A wafer scriber's X and Y tables are each locked by a thumb screw that presses on a guide shaft. Both places use the same screw, so 40 machines a year need 80.

Distances run outward from the shaft's surface.
- Shaft: Ø16, hardened and ground. Ball bushes run over the very spots that are clamped, so the screw must not mark it.
- Clamp block: M6 thread from 0 to 14 mm, then a plain Ø6.6 hole to the block's face at 32 mm.
- Knob: Ø20, with a blind bore Ø4.5, 5 mm deep. It must not turn or come off in use, and fingers need at least 10 mm between it and the block.

When tight, the screw has to hold the table against 10 N along the shaft from the fine drive. Fingers give about 200 N·mm. It is loosened and tightened for nearly every wafer. Clean, dry room, 18 to 28 °C.

The tip presses where ball bushes later roll, so the screw has to be the softer partner. It is turned from Ø6 brass C360 and nickel-plated; a hardened screw could dent the shaft.

- **Grip:** 200 N·mm on M6 presses with about 200 / (0.2 × 6) = 167 N. The shaft rubs on the tip and on the bore opposite, so at friction 0.15 it holds 2 × 0.15 × 167 = 50 N, against the 10 N asked.
- **Thread:** 18 mm long in a 14 mm hole, so 4 mm is left for the tip to wear. The rest stays plain Ø6 and passes through the Ø6.6 hole.
- **Tip:** flat, Ø4.5, with a chamfer that also starts the thread.
- **Length:** the shoulder for the knob is 45 mm from the tip, which leaves 45 − 32 = 13 mm for fingers.
- **Knob end:** a knurled pin, Ø4.56, pressed into the 4.5 mm bore. It ends 0.3 mm short of the bottom, so the knob seats on the shoulder.

The part in CadQuery (millimetres):

```python
"""Clamp screw. Brass, to spare the shaft; its tip is z = 0, and the knob is pressed on the far end."""

import cadquery as cq

KNOB_BORE, KNOB_SEAT, KNOB_GRIP = 4.5, 5, 0.06
CLAMP_SCREW_L = 50


def turned(*rows):
    """Revolves rows of (diameter, z) about the z axis."""
    points = [(0, rows[0][1]), *((d / 2, z) for d, z in rows), (0, rows[-1][1])]
    return cq.Workplane("XZ").polyline(points).close().revolve(360, (0, 0), (0, 1))


def knob_pin(end):
    """Rows of the knurled end that a knob is pressed on."""
    return (KNOB_BORE + KNOB_GRIP, end - KNOB_SEAT), (KNOB_BORE + KNOB_GRIP, end - 0.8), (KNOB_BORE - 0.4, end - 0.3)


screw = turned((4.5, 0), (6, 0.75), (6, CLAMP_SCREW_L - KNOB_SEAT), *knob_pin(CLAMP_SCREW_L))

result = screw
```
